- Holds one litre of titrant and carries a motorised burette head on its neck.
- Square, 94 mm wide and 229 mm from bench to rim, as the product requires.
- Cap nut: GL45, thread 45 × 4 mm, reaching 20.4 mm below the rim when tight. It is turned by hand with up to an estimated 1.8 N m.
- Flat rubber gasket on the rim: 32 mm bore, 41.5 mm outside.
- Filling tube, 6 mm across, 9 mm off the axis. Its lowest point hangs 223 mm below the rim and should end 2 to 3 mm above the inside floor.
- Contents: aqueous acids and alkalis up to 1 mol/L, ethanol for cleaning, 10 to 30 °C.
- 2,000 a year.

The bottle has to store acid and alkali and give the head a firm, flat rim. Glass bears both liquids. It is blown in a two-part mould and annealed, which takes out the stresses left by cooling.

- **Wall.** It is 3.5 mm throughout, neck included, so the mouth is 38 mm. The 41.5 mm gasket then rests on a flat ring of glass 1.75 mm wide.
- **Corners.** Upright corners of 24 mm and a heel of 12 mm let the glass spread evenly. In sharp corners it would stretch thin.
- **Volume.** A litre fills the square body to just above the start of the shoulder, 140 mm up.
- **Neck.** It stays 45 mm across for 24 mm below the rim. The nut ends at 20.4 mm, so the gasket is squeezed before the skirt can land.
- **Label.** A band 0.7 mm deep keeps the label below the surrounding glass, where neighbouring bottles do not rub it.

The part in build123d (millimetres):

```python
"""Bottle."""

from build123d import *

BOTTLE_H = 229
BOTTLE_WALL = 3.5
BOTTLE_SIDE, BOTTLE_CORNER, BOTTLE_HEEL = 94, 24, 12
LABEL_BAND = [(34, 0), (37, 0.7), (125, 0.7), (128, 0)]  # z, depth of the recess round the body
SHOULDER = [(140, 94, 24), (150, 92.5, 25), (159, 87, 27), (167, 78, 28), (174, 67, 27), (180, 56, 24.5), (185, 48, 23)]  # z, side, corner
GL45 = 45
NECK_L = 24
NECK = [(24.5, 182), (24.5, 191), (29, 194), (29, 200), (GL45 / 2, BOTTLE_H - NECK_L), (GL45 / 2, BOTTLE_H)]


def bottle_form(inset):
    with BuildPart() as form:
        for z, depth in [(inset, 0), *LABEL_BAND, (SHOULDER[0][0], 0)]:
            with BuildSketch(Plane.XY.offset(z)):
                RectangleRounded(*[BOTTLE_SIDE - 2 * (inset + depth)] * 2, BOTTLE_CORNER - inset - depth)
        loft(ruled=True)
        fillet(form.edges().group_by(Axis.Z)[0], BOTTLE_HEEL - inset)
        for k, (z, side, corner) in enumerate(SHOULDER):
            below, above = SHOULDER[max(k - 1, 0)], SHOULDER[min(k + 1, len(SHOULDER) - 1)]
            out = Vector(above[0] - below[0], (below[1] - above[1]) / 2 if k else 0).normalized() * inset
            with BuildSketch(Plane.XY.offset(z - out.Y)):
                RectangleRounded(side - 2 * out.X, side - 2 * out.X, corner - out.X)
        loft()
        with BuildSketch(Plane.XZ) as neck:
            Polygon((0, 170), (NECK[0][0] - inset, 170), *[(r - inset, z + inset * rise) for (r, z), rise in zip(NECK[1:], (0.55, 0.55, -0.5, -0.5, 1))],
                    (0, BOTTLE_H + inset), align=None)
            fillet(neck.vertices().filter_by(lambda v: v.X > 26 - inset), 3.5 - inset * 0.8)
        revolve(axis=Axis.Z)
    return form.part


with BuildPart() as bottle:
    add(bottle_form(0))
    add(bottle_form(BOTTLE_WALL), mode=Mode.SUBTRACT)

result = bottle.part
```
